This is one of two facing jaws of a hand bolt cutter, which must part 13 mm bar of 750 MPa and chain of 45 HRC. Take as datum the point on the cutting plane level with the jaw's pivot. The pivot is a 15.95 mm journal 27.5 mm above it; the tail is driven by a 12.45 mm journal 127 mm behind and 34.25 mm above it, in a slot 13.3 mm wide. Side plates 13.1 mm apart enclose the pivot, reaching 23 mm ahead and behind. A 9 mm roller, 13 mm long, lies at the datum, half in each jaw, and keeps them in step. The cut puts 60 kN on the edge 39.5 mm ahead, and the jaw rocks 9.6 degrees to open. It may reach 70 mm ahead. Use is outdoors; 40,000 are needed a year.

The jaw is a beam with 2,370 Nm at its pivot and an edge that must be harder than chain. One steel does both: O1, forged, oil hardened and tempered to 45 HRC, then the edge alone induction hardened to 62 HRC.

The edge is 46 mm long, a 70 degree wedge with a 0.3 mm land. The running faces are 13 mm thick and the nose and tail 11 mm. The tail's panel is sunk to 8 mm, since metal near mid-height does little in bending; I get about 650 MPa near the tail's root. The tail's lower side slopes up so that the two tails clear each other when open, and a relief behind the throat lets the jaws rock.

The roller seat cuts into the tension side, where nominal stress is already about 470 MPa. A 5.5 mm deep hollow on each side of it takes stress off its bottom.

The part in FreeCAD (millimetres):

```python
"""Jaw."""

import math

import FreeCAD as App
import Part
from FreeCAD import Vector

PIVOT_Y = 27.5                                  # jaw bolts
CENTRE_X = 137.5                                # centre bolt, which joins the two handles
TAIL = Vector(-10, 34, 0)                       # tail bolt, from the centre bolt
THROW = -0.5                                    # offset of the tail bolt's journal, toward the pivot
SQUEEZE = 0.25                                  # the tails spread so much further as the cutter shuts fully
LEAD_IN = 0.5
DRAFT = 5
CORNER = 1.5
STOCK = 1
JAW_T, BLADE_T, PANEL_T = 13, 11, 8             # over the running faces, the nose and tail, the sunk panels
TIP_X, EYE_X, EYE_Y, EYE_R = -62.5, CENTRE_X + TAIL.x + THROW, TAIL.y + SQUEEZE, 11.5
JAW = [(TIP_X, -STOCK, 0), (-2, -STOCK, 10), (22, 6, 30), (110, 22.5, 20), (EYE_X + EYE_R, 22.5, 11), (EYE_X + EYE_R, 45, 11),
       (22, 50.5, 15), (3, 56.5, 45), (-42, 46, 72), (-65.5, 17.5, 26)]
PANEL = [(25, 11, 3.5), (111, 29, 4.5), (111, 40.5, 4.5), (25, 44.5, 3.5)]
HUB_R, EYE_PAD_R, RIDGE_W = 24, 9, 17           # raised running faces, and the ridge that backs the edge
RIDGE = [(TIP_X + 1, 3, 0), (0, 3, 0), (0, RIDGE_W, 0), (TIP_X + 1.5, RIDGE_W, 3)]
CREASE = 0.002                                  # radius at the foot of the crease between hub and ridge
PAD_DRAFT = 20
EDGE_L, EDGE_GAP, EDGE_LAND, BEVEL = 46, 0.1, 0.3, 35           # the gap is even when the cutter is fully shut
THROAT_X, RUN_OUT = TIP_X + EDGE_L, 3           # the bevels end in this radius under the side plates
HEEL = (20, 2.2)                                # relief that lets the jaws rock
ROLLER_D = 9
ROLLER_PLAY = 0.1
LIP_X, HOLLOW_Y = 6, 5.5                        # a hollow beside each lip of its seat takes stress off the seat's bottom
HOLLOWS = [(THROAT_X + 1, -LIP_X, 4.5), (LIP_X, 32, 6)]         # from, to and radius
JAW_BORE = 16
TAIL_BORES = (14, 12.5, 11)
JAW_HOLES = [(0, PIVOT_Y, JAW_BORE), (EYE_X, EYE_Y, TAIL_BORES[1])]
ON_BEVEL = App.Placement(Vector(THROAT_X, EDGE_GAP / 2, EDGE_LAND / 2), App.Rotation(Vector(1, 0, 0), BEVEL))
UNDER_BEVEL = App.Placement(Vector(THROAT_X, EDGE_GAP / 2, -EDGE_LAND / 2), App.Rotation(Vector(1, 0, 0), -BEVEL))
ORIGIN, UP = Vector(0, 0, 0), Vector(0, 0, 1)


def sides(corners, inset=0, z=0):
    """Lines and arcs around counterclockwise corners (x, y, radius), moved inward by the inset."""
    points = [Vector(x, y, z) for x, y, _ in corners]
    count = len(points)
    bends = []
    for i, (_, _, r) in enumerate(corners):
        u = (points[i] - points[i - 1]).normalize()
        v = (points[(i + 1) % count] - points[i]).normalize()
        half = u.getAngle(v) / 2
        turn = math.copysign(1, u.cross(v).z)
        bisector = (v - u).normalize()
        tip = points[i] + bisector * (turn * inset / math.cos(half))
        if r:
            r -= turn * inset
        reach = r * math.tan(half)
        middle = tip + bisector * (r / math.cos(half) - r)
        bends.append((tip - u * reach, middle, tip + v * reach, r))
    curves = []
    for i, (start, middle, end, r) in enumerate(bends):
        if r:
            curves.append(Part.Arc(start, middle, end))
        curves.append(Part.LineSegment(end, bends[(i + 1) % count][0]))
    return curves


def outline(corners, inset=0, z=0):
    return Part.Wire([curve.toShape() for curve in sides(corners, inset, z)])


def hub_outline(inset, z):
    """The hub and the ridge in one outline; the roller seat takes away the step at x = 0."""
    bottom, _, top, corner, left = sides(RIDGE, inset, z)
    centre = Vector(0, PIVOT_Y, z)
    radius = HUB_R - inset
    crease_y = RIDGE_W + CREASE
    crease = Vector(-math.sqrt((HUB_R + CREASE) ** 2 - (PIVOT_Y - crease_y) ** 2), crease_y, z)
    to_hub = (centre - crease).normalize()
    to_ridge = Vector(0, -1, 0)
    between = (to_hub + to_ridge).normalize()
    step = Vector(0, bottom.StartPoint.y, z)
    hub_start = Vector(0, PIVOT_Y - radius, z)
    hub_end = crease + to_hub * (CREASE + inset)
    ridge_start = crease + to_ridge * (CREASE + inset)
    curves = [
        Part.LineSegment(bottom.StartPoint, step),
        Part.LineSegment(step, hub_start),
        Part.Arc(hub_start, Vector(0, PIVOT_Y + radius, z), hub_end),
        Part.Arc(hub_end, crease + between * (CREASE + inset), ridge_start),
        Part.LineSegment(ridge_start, top.EndPoint),
        corner,
        left,
    ]
    return Part.Wire([curve.toShape() for curve in curves])


def raised(corners, height, corner=CORNER, draft=DRAFT):
    """What one die forms over a plan: drafted walls and a rounded top edge."""
    inset = height * math.tan(math.radians(draft))
    form = Part.makeLoft([outline(corners), outline(corners, inset, height)], True, True)
    return form.makeFillet(corner, [e for e in form.Edges if e.BoundBox.ZMin > height - 0.01])


def sunk(corners, top, floor, corner, draft):
    """A drafted recess with a rounded floor, under a plan at the height top."""
    return raised(corners, top - floor, corner, draft).mirror(ORIGIN, UP).translated(Vector(0, 0, top))


def jaw_forging():
    base, height = BLADE_T / 2, (JAW_T - BLADE_T) / 2 + STOCK
    inset = height * math.tan(math.radians(PAD_DRAFT))
    hub = Part.makeLoft([hub_outline(0, base), hub_outline(inset, base + height)], True, True)
    eye = Part.makeCone(EYE_PAD_R, EYE_PAD_R - inset, height, Vector(EYE_X, EYE_Y, base))
    flank = sunk(
        [(-2 * EDGE_L, -5, 0), (RUN_OUT, -5, 0), (RUN_OUT, RIDGE_W, 0), (-2 * EDGE_L, RIDGE_W, 0)],
        BLADE_T, 1.3 * STOCK, 2, 10,
    )
    flank.Placement = ON_BEVEL * flank.Placement
    jaw = raised(JAW, BLADE_T / 2)
    jaw = jaw.cut(sunk(PANEL, BLADE_T / 2, PANEL_T / 2, CORNER, 30))
    for pad in (hub, eye):
        jaw = jaw.fuse(pad)
    jaw = jaw.cut(flank).removeSplitter()
    return jaw.fuse(jaw.mirror(ORIGIN, UP)).removeSplitter()


jaw = jaw_forging().common(
    Part.makeBox(4 * EYE_X, 4 * EYE_X, JAW_T, Vector(-2 * EYE_X, -2 * EYE_X, -JAW_T / 2))
)      # running faces

# land, heel, roller seat and hollows
land = [(2 * TIP_X, EDGE_GAP / 2), (2 * TIP_X, -5), (HEEL[0], -5), HEEL, (THROAT_X, EDGE_GAP / 2)]
land = Part.makePolygon([Vector(x, y, -JAW_T) for x, y in land + land[:1]])
jaw = jaw.cut(Part.Face(land).extrude(Vector(0, 0, 2 * JAW_T)))
jaw = jaw.cut(Part.makeCylinder((ROLLER_D + ROLLER_PLAY) / 2, 2 * JAW_T, Vector(0, 0, -JAW_T)))
for start, end, radius in HOLLOWS:
    hollow = outline([(start, -5, 0), (end, -5, 0), (end, HOLLOW_Y, radius), (start, HOLLOW_Y, radius)], z=-JAW_T)
    jaw = jaw.cut(Part.Face(hollow).extrude(Vector(0, 0, 2 * JAW_T)))

for x, y, d in JAW_HOLES:
    jaw = jaw.cut(Part.makeCylinder(d / 2, 2 * JAW_T, Vector(x, y, -JAW_T)))
    for side in (1, -1):
        sink = d / 2 + LEAD_IN
        jaw = jaw.cut(Part.makeCone(sink, 0, sink, Vector(x, y, side * JAW_T / 2), Vector(0, 0, -side)))

# bevels
bevel = Part.makeBox(2 * EDGE_L + RUN_OUT, 2 * RIDGE_W, JAW_T, Vector(-2 * EDGE_L, -RIDGE_W, 0))
bevel = bevel.makeFillet(
    RUN_OUT,
    [e for e in bevel.Edges if e.BoundBox.XMin > RUN_OUT - 0.01 and e.BoundBox.ZMax < 0.01],
)
under = bevel.mirror(ORIGIN, UP)
bevel.Placement = ON_BEVEL
under.Placement = UNDER_BEVEL
jaw = jaw.cut(bevel).cut(under)

result = jaw.removeSplitter()
Part.show(result)
```
